Please design the lid over a steering servo's gears. Measure from body centre and servo underside, x toward the shaft end.

It stands at z 19.1 on a body 40.5×20.2, R1.3, with a recess 39.94×18.64, R1.6, 0.9 deep; gear centres depend on that fit. M2 screws at ±17.75, ±7.6 reach z 22.1.

At x 10.75 it holds a 6×10×2.5 bearing, underside z 23.5, 136 N. The shaft is Ø6; the horn turns above z 27.2. At x −0.25 and −9.55 it holds bushes Ø3.52×1.5, flanges against z 23.7, up to 125 N; their pins end at z 25.1.

Clear the shaft's wheel, Ø17.1 to z 21.2; a Ø15.3 wheel at x −0.25, z 21.6 to 23.2; and a Ø8.8 hub at x −9.55, to z 21.3, with a Ø4.5 pinion above it to z 23.3.

A lug on the shaft, 2.4 wide, radius 7, z 21.2 to 23.1, must stop ±100° from x under 1.18 N·m.

Keep it light. 10,000 a year.

The lid places one bearing and two pin ends over gears it cannot see, so room, seats and threads are all milled from below in one set-up, in 6061-T6, then anodised.

- A 39.9 × 18.6 spigot leaves 0.04 mm of play in the recess and does all the locating.
- The room is 8.7 mm in radius round the shaft, 0.15 off the wheel. A deeper ceiling at z 23.7 takes the upper wheel and the lug.
- That ceiling is a fan round the shaft, and its flat ends are the stops. 1.18 N·m at 6.08 mm is 194 N, on 2.28 mm²: 85 MPa, which the alloy stands.
- The bearing seat is Ø9.99, a light press, with a 0.2 mm relief above the inner ring. Two low rings outside give the roof its thickness there.
- Two pockets lighten the roof and leave a 5.4 mm rib for the bushes.
- The screws hold in 3.8 mm of thread.

The part in CadQuery (millimetres):

```python
"""Gear cover."""

import math
import cadquery as cq

CASE_L, CASE_W, CASE_R = 40.5, 20.2, 1.3
UPPER_SEAM = 19.1
SHOULDER_Z = 24.4
EDGE_BREAK = 0.15
PLATEAU_R, PLATEAU_END, PLATEAU_CORNER, PLATEAU_Z = 9.2, -19.7, 1.0, 25.6
STEP_END, STEP_H = -16.9, 0.4
TOP_Z = PLATEAU_Z + STEP_H
BOSS_D, BOSS_Z, BOSS_CHAMFER = 12, 26.5, 0.3
CROWN_D, CROWN_Z, SHAFT_HOLE_D = 10, 26.9, 6.2
OUTPUT_X = 10.75
LAST_CENTRES, TRAIN_CENTRES = 11, 9.3
CENTRE_X = OUTPUT_X - LAST_CENTRES
MOTOR_X = CENTRE_X - TRAIN_CENTRES
TRAVEL, OVERTRAVEL = 90, 10  # driven each way from neutral, and free beyond that up to the stops
LIGHT_PRESS = 0.01
LEAD_IN = 0.3
SPIGOT_W, SPIGOT_R, SPIGOT_H = 18.6, 1.6, 0.8
UPPER_SPIGOT_L = 39.9
SCREW_X, SCREW_Y = 35.5, 15.2  # four M2 x 20 from below
SCREW_D = 2
SCREW_THREAD_Z, SCREW_DRILL_D, SCREW_DRILL_Z = 22.8, 1.6, 23.4
GEAR_ROOM_R, OUTPUT_ROOM_R, CEILING_R, BEARING_WAY_R = 8.3, 8.7, 8, 5.4
STOP_WAY_R, STOP_CORNER = 8.3, 1.3
STOP_FACE_Z, CEILING_Z, BUSH_FLOOR_Z = 21.7, 23.7, 25.4
ROOF_Z, ROOF_POCKET_R, SPINE_W, ROOF_CORNER = 25.2, 7.8, 5.4, 1.6  # two pockets lighten the roof, beside the rib that carries the bushes
RING_RELIEF = 0.2
UPPER_RELIEF_D = 8.4
UPPER_BEARING = (6, 10, 2.5)
UPPER_BEARING_Z = 23.5
BUSH_D = 3.5
STOP_LUG_W = 2.4
CASE_SCREWS = [(sx * SCREW_X / 2, sy * SCREW_Y / 2) for sx, sy in ((1, 1), (-1, 1), (-1, -1), (1, -1))]
GEAR_PINS = [(CENTRE_X, 0), (MOTOR_X, 0)]


def level(z, x=0):
    return cq.Workplane("XY", origin=(x, 0, z))


def polar(radius, angle):
    return radius * math.cos(math.radians(angle)), radius * math.sin(math.radians(angle))


def drill_point(d):
    """Height of the cone that a 118 degree drill leaves."""
    return d / 2 / math.tan(math.radians(59))


def plateau_outline(end, z):
    return (
        level(z)
        .moveTo(OUTPUT_X, PLATEAU_R)
        .lineTo(end, PLATEAU_R)
        .lineTo(end, -PLATEAU_R)
        .lineTo(OUTPUT_X, -PLATEAU_R)
        .threePointArc((OUTPUT_X + PLATEAU_R, 0), (OUTPUT_X, PLATEAU_R))
        .close()
    )


def slot(x1, x2, r, height):
    """A slot from z = 0, with its end centres at x1 and x2."""
    return level(0, (x1 + x2) / 2).slot2D(x2 - x1 + 2 * r, 2 * r).extrude(height)


def ceiling():
    """The deeper part of the gear room. The flat ends of the fan round the shaft are the stops."""
    stop = TRAVEL + OVERTRAVEL
    root = -STOP_LUG_W / 2 / math.sin(math.radians(stop))
    dx, dy = polar(2 * STOP_WAY_R, stop)
    fan = (
        level(0, OUTPUT_X)
        .polyline([
            (root, 0),
            (root + dx, -dy),
            (2 * STOP_WAY_R, -dy),
            (2 * STOP_WAY_R, dy),
            (root + dx, dy),
        ])
        .close()
        .extrude(CEILING_Z)
    )
    return (
        level(0, OUTPUT_X)
        .circle(STOP_WAY_R)
        .extrude(CEILING_Z)
        .intersect(fan)
        .edges("|Z and <X")
        .fillet(STOP_CORNER)
        .union(level(0, OUTPUT_X).circle(BEARING_WAY_R).extrude(CEILING_Z))
        .union(slot(MOTOR_X, CENTRE_X, CEILING_R, CEILING_Z))
    )


def roof_pockets():
    return (
        slot(MOTOR_X, CENTRE_X, ROOF_POCKET_R, ROOF_Z)
        .cut(level(0).rect(CASE_L, SPINE_W).extrude(ROOF_Z))
        .edges("|Z")
        .filter(lambda e: abs(e.Center().y) < SPINE_W)
        .fillet(ROOF_CORNER)
    )


def turned(points):
    """A round piece, from the (diameter, height) pairs of its half section."""
    return (
        cq.Workplane("XZ")
        .polyline([(d / 2, z) for d, z in points])
        .close()
        .revolve(360, (0, 0, 0), (0, 1, 0))
    )


_, outside, width = UPPER_BEARING
seat_z = UPPER_BEARING_Z + width

# outside: wall, plateau, chamfered step and the two rings round the shaft
wall = (
    level(UPPER_SEAM)
    .rect(CASE_L, CASE_W)
    .extrude(SHOULDER_Z - UPPER_SEAM)
    .edges("|Z")
    .fillet(CASE_R)
    .faces(">Z")
    .edges()
    .chamfer(EDGE_BREAK)
)
plateau = (
    plateau_outline(PLATEAU_END, SHOULDER_Z)
    .extrude(PLATEAU_Z - SHOULDER_Z)
    .edges("|Z and <X")
    .fillet(PLATEAU_CORNER)
    .faces(">Z")
    .edges()
    .chamfer(EDGE_BREAK)
)
step = (
    plateau_outline(STEP_END, SHOULDER_Z)
    .extrude(TOP_Z - SHOULDER_Z)
    .faces(">Z")
    .edges()
    .chamfer(STEP_H)
)
boss = (
    level(TOP_Z, OUTPUT_X)
    .circle(BOSS_D / 2)
    .extrude(BOSS_Z - TOP_Z)
    .faces(">Z")
    .edges()
    .chamfer(BOSS_CHAMFER)
)
crown = level(TOP_Z, OUTPUT_X).circle(CROWN_D / 2).extrude(CROWN_Z - TOP_Z)

# inside: spigot, gear room with its stops, bearing seat, bush seats and threads
spigot = (
    level(UPPER_SEAM - SPIGOT_H)
    .rect(UPPER_SPIGOT_L, SPIGOT_W)
    .extrude(SPIGOT_H)
    .edges("|Z")
    .fillet(SPIGOT_R)
    .faces("<Z")
    .edges()
    .chamfer(LEAD_IN)
)
cover = (
    wall.union(plateau)
    .union(step)
    .union(boss)
    .union(crown)
    .union(spigot)
    .cut(slot(MOTOR_X, OUTPUT_X, GEAR_ROOM_R, STOP_FACE_Z))
    .cut(level(0, OUTPUT_X).circle(OUTPUT_ROOM_R).extrude(STOP_FACE_Z))
    .cut(ceiling())
    .cut(roof_pockets())
)

seat_d = outside - LIGHT_PRESS
shaft_bore = turned([
    (0, CEILING_Z),
    (seat_d + 2 * LEAD_IN, CEILING_Z),
    (seat_d, CEILING_Z + LEAD_IN),
    (seat_d, seat_z),
    (UPPER_RELIEF_D, seat_z),
    (UPPER_RELIEF_D, seat_z + RING_RELIEF),
    (SHAFT_HOLE_D, seat_z + RING_RELIEF),
    (SHAFT_HOLE_D, CROWN_Z),
    (0, CROWN_Z),
])
cover = cover.cut(shaft_bore.translate((OUTPUT_X, 0, 0)))

bush_seat = turned([
    (0, CEILING_Z),
    (BUSH_D + 2 * EDGE_BREAK, CEILING_Z),
    (BUSH_D, CEILING_Z + EDGE_BREAK),
    (BUSH_D, BUSH_FLOOR_Z),
    (0, BUSH_FLOOR_Z),
])
for x, y in GEAR_PINS:
    cover = cover.cut(bush_seat.translate((x, y, 0)))

screw_hole = turned([
    (0, 0),
    (SCREW_D, 0),
    (SCREW_D, SCREW_THREAD_Z),
    (SCREW_DRILL_D, SCREW_THREAD_Z),
    (SCREW_DRILL_D, SCREW_DRILL_Z),
    (0, SCREW_DRILL_Z + drill_point(SCREW_DRILL_D)),
])
for x, y in CASE_SCREWS:
    cover = cover.cut(screw_hole.translate((x, y, 0)))

result = cover
```
